Middle of a small servo's case, carrying the whole drive. Datum: middle of the underside, x toward the output, z up, y 0 unless given.

- Covers: outline 29 × 14.5, seams z 5.3 and 19.5. Lower cover's lip and upper cover's recess: 0.5 high, set in 0.51 and 0.45. Four 1.4 screws at x ±12.8, y ±5.55.
- Motor: Ø12, flats 10 apart across x, nose Ø4; x −5.39, front z 17. Its Ø3.2 pinion ends at z 19.1.
- Potentiometer: 9 square with its corners chamfered 1.3, which clears the screw posts, pilot Ø3 × 1.2; x 7.8, front z 15.8, shaft Ø1.4 to z 28.1.
- Knurled pins: Ø1.2, x 0.78, foot z 15.2; Ø1.0, x −5.615, foot z 19.9.
- Gears: on the first pin Ø10.3 at z 18–19 and Ø10.6 at z 22.9–24.1; on the second from z 21.3.
- Bush 3 × 6 × 2: x 7.8, underside z 24.3, 65 N sideways.
- Board: top z 5.8, notches 1 wide at x 6, y ±5.5.
- Grommet: in a 5.2 wide notch below the lower seam, output end.

Yearly: 200,000.

Motor, pins and bush must keep their centres, so one piece locates them all: a PA6-GF30 moulding, cored from both sides of a 0.8 deck at z 17.0 to 17.8.

- The motor's nose enters a Ø4.04 bore, which sets the first mesh. Crush beads standing 0.05 into the can and the potentiometer hold both without screws.
- The second pin stands almost over the motor's axis. A hood bridges the pinion there and is cut away toward the first gear.
- The bush is pressed on a Ø3.06 hollow spigot. With 65 N acting 1.05 above its root, it sees 65 × 1.05 / 2.5 = 27 MPa. Three ribs lead that load from the tower into the walls.
- The tower is cut back to clear the Ø10.6 gear.
- Ribs beside the potentiometer run down to z 5.8 and seat the board; two tapered tongues find its notches.
- A bridge at the lower seam closes the grommet's notch.

The part in CadQuery (millimetres):

```python
"""Middle case."""

import math
import cadquery as cq

CASE_L, CASE_W, CASE_R = 29.0, 14.5, 0.8
LOWER_SEAM, UPPER_SEAM, TOP_Z = 5.3, 19.5, 28.0
DRAFT = 0.5
WALL, ROOF, RIB = 0.9, 1.0, 1.0
LIP_H, LIP_LAND, LIP_PLAY, LIP_LEAD_IN = 0.5, 0.45, 0.06, 0.15  # stepped dust lips at both seams, the lead-in on lip and recess
LEAD_IN, BORE_LEAD_IN, INSIDE_R = 0.3, 0.2, 0.3
SEAT_PLAY, BEAD_CRUSH = 0.1, 0.05  # a side: motor and potentiometer are a push fit between beads
BEAD_R, BEAD_L, BEAD_RAMP = 0.4, 3.0, 1.0
OUTPUT_X = 7.8
SCREW_X, SCREW_Y = 12.8, 5.55
SCREW_CLEAR_D = 1.6
SCREW_POST_D = 3.1


class Stage:
    def __init__(self, module, pinion, wheel, z):
        self.module = module
        self.pinion = pinion
        self.wheel = wheel
        self.z = z  # underside of the wheel

    @property
    def centres(self):
        return self.module * (self.pinion + self.wheel) / 2 + CENTRE_PLAY

    @property
    def wheel_r(self):
        return self.module * (self.wheel / 2 + ADDENDUM - SHIFT)


SHIFT = 0.4
ADDENDUM = 1.0
CENTRE_PLAY, END_PLAY, GEAR_ROOM = 0.02, 0.1, 0.2  # END_PLAY at each thrust face
STAGE_1 = Stage(0.3, 8, 33, 18.0)  # motor to gear 1
STAGE_2 = Stage(0.25, 10, 41, 21.3)  # gear 1 to gear 2
STAGE_3 = Stage(0.25, 10, 41, 22.9)  # gear 2 to gear 3
STAGE_4 = Stage(0.35, 10, 30, 24.4)  # gear 3 to output
MIDDLE_X = OUTPUT_X - STAGE_4.centres
FAR_X = MIDDLE_X - STAGE_3.centres
MOTOR_X = MIDDLE_X - STAGE_1.centres
PINION_OVER = 0.15  # a pinion stands past its wheel
MIDDLE_PIN_D = 1.2
MIDDLE_PIN_Z = 15.2
FAR_PIN_D = 1.0
FAR_PIN_Z = 19.9
PIN_BOSS_D = 3.0
DECK_UNDER, DECK_TOP = 17.0, 17.8
HOOD_D, HOOD_UNDER = 5.9, 19.4  # carries the far pin over the motor pinion
TOWER_D, SPIGOT_D, SPIGOT_H, SPIGOT_PRESS, TOWER_BORE_D = 5.2, 3.0, 1.9, 0.06, 1.7  # the spigot carries the lower bush
TOWER_TOP = STAGE_4.z - END_PLAY
TOWER_RIB_TOP, TOWER_RIB_R = 23.5, 5.4
MOTOR_D = 12.0
MOTOR_FLATS = 10.0
MOTOR_NOSE_D = 4.0
NOSE_PLAY = 0.04  # in the deck, which sets the first mesh
MOTOR_RIB_Z = 8.0
POT_W = 9.0
POT_Z = 15.8
POT_PILOT_D, POT_PILOT_H, POT_PILOT_PLAY = 3.0, 1.2, 0.03  # centres it under the spigot
POT_RIB_PITCH, POT_RIB_Z = 3.6, 11.5
NOTCH_X = OUTPUT_X - POT_RIB_PITCH / 2
NOTCH_Y = 5.5
TONGUE_W, TONGUE_L, TONGUE_H, TONGUE_TIP = 0.8, 1.1, 1.7, 0.5
BOARD_TOP = LOWER_SEAM + LIP_H
NECK_W = 5.2


def level(z, x=0.0):
    """A horizontal workplane at height z, with its origin at x."""
    return cq.Workplane("XY", origin=(x, 0, z))


def lean(height, degrees=DRAFT):
    """How far a drafted wall moves in over that height."""
    return height * math.tan(math.radians(degrees))


def placed(part, places):
    """Copies of a part at each (x, y, angle about z)."""
    shape = part.val()
    return cq.Workplane("XY").newObject(
        [shape.moved(cq.Location((x, y, 0), (0, 0, 1), angle)) for x, y, angle in places]
    )


def screw_places():
    return [(i * SCREW_X, j * SCREW_Y) for i in (-1, 1) for j in (-1, 1)]


def case_outline(inset=0.0):
    return (
        cq.Sketch()
        .rect(CASE_L - 2 * inset, CASE_W - 2 * inset)
        .vertices()
        .fillet(max(CASE_R - inset, 0.3))
    )


def room(inset, mouth, floor, degrees):
    """A drafted room from its mouth to its floor, less the four screw posts, with rounded inside corners."""
    way = 1 if floor > mouth else -1
    height = abs(floor - mouth)
    hollow = (
        level(mouth)
        .rect(CASE_L - 2 * inset, CASE_W - 2 * inset)
        .extrude(floor - mouth, taper=degrees)
    )
    radii = (SCREW_POST_D / 2, SCREW_POST_D / 2 + lean(height, degrees))[::way]
    post = cq.Solid.makeCone(radii[0], radii[1], height)
    for x, y in screw_places():
        turn = 0 if x > 0 else 180  # the seam of the cone stays outside the room
        hollow = hollow.cut(post.moved(cq.Location((x, y, min(mouth, floor)), (0, 0, 1), turn)))
    return hollow.faces(">Z" if way > 0 else "<Z").edges().fillet(INSIDE_R)


def bore_lead_in(x, y, z, diameter, size, way):
    """The cone that chamfers a bore's mouth at z; the bore runs on from there up (way 1) or down (-1)."""
    return cq.Solid.makeCone(diameter / 2 + size, diameter / 2, size, cq.Vector(x, y, z), cq.Vector(0, 0, way))


def lip_recess(seam):
    """The recess above a seam that takes the lip of the piece below, with its lead-in."""
    sections = [
        case_outline(inset).moved(cq.Location((0, 0, z)))
        for z, inset in ((seam, LIP_LAND - LIP_LEAD_IN), (seam + LIP_LEAD_IN, LIP_LAND), (seam + LIP_H, LIP_LAND))
    ]
    return cq.Workplane("XY").placeSketch(*sections).loft(ruled=True)


def tower_ribs():
    """Three ribs that carry the output's side load from the tower into the walls."""
    height = TOWER_RIB_TOP - DECK_TOP
    length = (CASE_L - 1.5 * WALL) / 2 - OUTPUT_X
    ribs = level(DECK_TOP).rect(RIB, CASE_W - 1.5 * WALL).extrude(height, taper=DRAFT)
    ribs = ribs.union(level(DECK_TOP, length / 2).rect(length, RIB).extrude(height, taper=DRAFT))
    outside = (
        cq.Workplane("XZ")
        .polyline([
            (TOWER_RIB_R, UPPER_SEAM),
            (CASE_W, UPPER_SEAM),
            (CASE_W, TOP_Z),
            (SPIGOT_D / 2, TOP_Z),
            (SPIGOT_D / 2, TOWER_RIB_TOP + ROOF),
        ])
        .close()
        .revolve(360, (0, 0, 0), (0, 1, 0))
    )
    return ribs.cut(outside)


def pocket_rib(width, length, end):
    """A rib that hangs from the deck to the height end: its face, with a lead-in, looks toward -x and its back joins a wall."""
    return (
        level(DECK_UNDER, length / 2)
        .rect(length, width)
        .extrude(end - DECK_UNDER, taper=DRAFT)
        .faces("<Z")
        .edges("<X")
        .chamfer(LEAD_IN)
    )


def crush_bead(seat):
    """A bead that stands BEAD_CRUSH past x = 0 toward -x and grips for BEAD_L below the seat, with a ramp under it."""
    x = BEAD_R - BEAD_CRUSH
    bead = level(seat - BEAD_L, x).circle(BEAD_R).extrude(DECK_UNDER - seat + BEAD_L)
    return bead.union(
        cq.Solid.makeCone(BEAD_R / 4, BEAD_R, BEAD_RAMP, cq.Vector(x, 0, seat - BEAD_L - BEAD_RAMP))
    )


def board_tongue():
    """Stands down from the board's seat through a notch, and is tapered to find it."""
    return (
        level(BOARD_TOP + LEAD_IN)
        .slot2D(TONGUE_L, TONGUE_W, 90)
        .workplane(offset=-(LEAD_IN + TONGUE_H - TONGUE_TIP))
        .slot2D(TONGUE_L, TONGUE_W, 90)
        .workplane(offset=-TONGUE_TIP)
        .slot2D(TONGUE_L - 2 * LEAD_IN, TONGUE_W - 2 * LEAD_IN, 90)
        .loft(ruled=True)
    )


case = level(LOWER_SEAM).placeSketch(case_outline()).extrude(UPPER_SEAM - LOWER_SEAM, taper=DRAFT)
# lip above, and the two rooms with the gear deck between them
case = case.union(
    level(UPPER_SEAM)
    .placeSketch(case_outline(LIP_LAND + LIP_PLAY))
    .extrude(LIP_H)
    .faces(">Z")
    .edges()
    .chamfer(LIP_LEAD_IN)
)
case = case.cut(room(WALL + lean(DECK_UNDER - LOWER_SEAM), UPPER_SEAM + LIP_H, DECK_TOP, DRAFT))
case = case.cut(room(WALL, LOWER_SEAM, DECK_UNDER, DRAFT))
# recess for the lower lip, but for a bridge that presses on the grommet
case = case.cut(lip_recess(LOWER_SEAM))
case = case.union(
    level(LOWER_SEAM, CASE_L / 2 - WALL)
    .box(WALL - LIP_PLAY, NECK_W - 2 * END_PLAY, LIP_H, centered=(False, True, False))
)

# motor pocket: two ribs on one flat, and on the other a cross wall that also seats the board
end_wall, side_wall = (CASE_L - WALL) / 2, (CASE_W - WALL) / 2
flat = MOTOR_FLATS / 2 + SEAT_PLAY
rib_y = POT_RIB_PITCH / 2
case = case.union(placed(pocket_rib(2 * side_wall, RIB, BOARD_TOP), [(MOTOR_X + flat, 0, 0)]))
case = case.union(placed(
    pocket_rib(RIB, end_wall + MOTOR_X - flat, MOTOR_RIB_Z),
    [(MOTOR_X - flat, j * rib_y, 180) for j in (-1, 1)],
))
case = case.union(placed(
    crush_bead(DECK_UNDER),
    [(MOTOR_X + i * MOTOR_FLATS / 2, j * rib_y, 90 - 90 * i) for i in (-1, 1) for j in (-1, 1)]
    + [(MOTOR_X, j * MOTOR_D / 2, 90 * j) for j in (-1, 1)],
))

# potentiometer pocket: a seat round its pilot, and four ribs that clock it and run on down to seat the board
side = POT_W / 2 + SEAT_PLAY
case = case.union(level(POT_Z, OUTPUT_X).circle(TOWER_D / 2).extrude(DECK_UNDER - POT_Z))
case = case.union(placed(
    pocket_rib(RIB, side_wall - side, BOARD_TOP),
    [(OUTPUT_X + i * rib_y, j * side, 90 * j) for i in (-1, 1) for j in (-1, 1)],
))
case = case.union(placed(
    crush_bead(POT_Z),
    [(OUTPUT_X + i * rib_y, j * POT_W / 2, 90 * j) for i in (-1, 1) for j in (-1, 1)]
    + [(OUTPUT_X + i * POT_W / 2, 0, 90 - 90 * i) for i in (-1, 1)],
))
case = case.union(placed(pocket_rib(RIB, end_wall - OUTPUT_X - side, POT_RIB_Z), [(OUTPUT_X + side, 0, 0)]))
case = case.union(placed(
    pocket_rib(RIB, OUTPUT_X - side - MOTOR_X - flat - RIB / 2, POT_RIB_Z),
    [(OUTPUT_X - side, 0, 180)],
))
tongue_y = NOTCH_Y + (TONGUE_L - TONGUE_W) / 2
case = case.union(placed(board_tongue(), [(NOTCH_X, j * tongue_y, 0) for j in (-1, 1)]))

# boss round the middle pin's foot
boss_h = DECK_UNDER - (MIDDLE_PIN_Z - ROOF)
boss = level(DECK_UNDER, MIDDLE_X).circle(PIN_BOSS_D / 2).extrude(-boss_h, taper=DRAFT)
boss = boss.cut(
    level(DECK_UNDER, MOTOR_X + flat + RIB / 2 - PIN_BOSS_D / 2).rect(PIN_BOSS_D, PIN_BOSS_D).extrude(-boss_h)
)
case = case.union(boss)

# hood over the motor pinion, open toward gear 1
hood_top = STAGE_2.z - END_PLAY
hood_h = hood_top - PINION_OVER - DECK_TOP
hood = level(DECK_TOP, MOTOR_X).circle(HOOD_D / 2).extrude(hood_h)
hood = hood.cut(level(DECK_TOP, MIDDLE_X).circle(STAGE_1.wheel_r + GEAR_ROOM).extrude(hood_h))
case = case.union(hood)
case = case.union(
    level(hood_top - PINION_OVER, FAR_X)
    .circle(MIDDLE_X - FAR_X - STAGE_1.wheel_r - GEAR_ROOM - END_PLAY / 2)
    .extrude(PINION_OVER)
)
case = case.cut(level(DECK_UNDER, MOTOR_X).circle((MOTOR_NOSE_D + NOSE_PLAY) / 2).extrude(HOOD_UNDER - DECK_UNDER))
case = case.cut(bore_lead_in(MOTOR_X, 0, DECK_UNDER, MOTOR_NOSE_D + NOSE_PLAY, BORE_LEAD_IN, 1))

# thrust face under gear 1, and the holes that the pins' knurls bite into
case = case.union(level(DECK_TOP, MIDDLE_X).circle(PIN_BOSS_D / 2).extrude(STAGE_1.z - END_PLAY - DECK_TOP))
for x, pin, floor, mouth in (
    (MIDDLE_X, MIDDLE_PIN_D, MIDDLE_PIN_Z, STAGE_1.z - END_PLAY),
    (FAR_X, FAR_PIN_D, FAR_PIN_Z, hood_top),
):
    case = case.cut(level(floor, x).circle(pin / 2).extrude(mouth - floor))
    case = case.cut(bore_lead_in(x, 0, mouth, pin, BORE_LEAD_IN, -1))

# ribbed tower and spigot under the output gear, cut back for gear 3
tower_h = TOWER_TOP - DECK_TOP
gear_r = STAGE_3.wheel_r + GEAR_ROOM - END_PLAY / 2
gear_way = cq.Solid.makeCone(gear_r, gear_r + lean(tower_h), tower_h)
tower = level(DECK_TOP, OUTPUT_X).circle(TOWER_D / 2).extrude(tower_h, taper=DRAFT)
tower = tower.cut(gear_way.moved(cq.Location((MIDDLE_X, 0, DECK_TOP), (0, 0, 1), 180)))
case = case.union(tower)
case = case.union(tower_ribs().translate((OUTPUT_X, 0, 0)))
case = case.union(
    level(TOWER_TOP, OUTPUT_X)
    .circle((SPIGOT_D + SPIGOT_PRESS) / 2)
    .extrude(SPIGOT_H)
    .faces(">Z")
    .edges()
    .chamfer(LEAD_IN)
)

# one core pin forms the bore of the potentiometer's pilot and the way for its shaft
pilot, depth = POT_PILOT_D + POT_PILOT_PLAY, TOWER_TOP + SPIGOT_H - POT_Z
case = case.cut(level(POT_Z, OUTPUT_X).circle(pilot / 2).extrude(POT_PILOT_H + END_PLAY))
case = case.cut(
    cq.Solid.makeCone(TOWER_BORE_D / 2 + lean(depth), TOWER_BORE_D / 2, depth, cq.Vector(OUTPUT_X, 0, POT_Z))
)
case = case.cut(bore_lead_in(OUTPUT_X, 0, POT_Z, pilot, LEAD_IN, 1))
case = case.cut(bore_lead_in(OUTPUT_X, 0, POT_Z + POT_PILOT_H + END_PLAY, TOWER_BORE_D, LEAD_IN, 1))

# screw channels
case = case.cut(level(0).pushPoints(screw_places()).circle(SCREW_CLEAR_D / 2).extrude(TOP_Z))
for x, y in screw_places():
    case = case.cut(bore_lead_in(x, y, LOWER_SEAM + LIP_H, SCREW_CLEAR_D, LEAD_IN, 1))

result = case
```
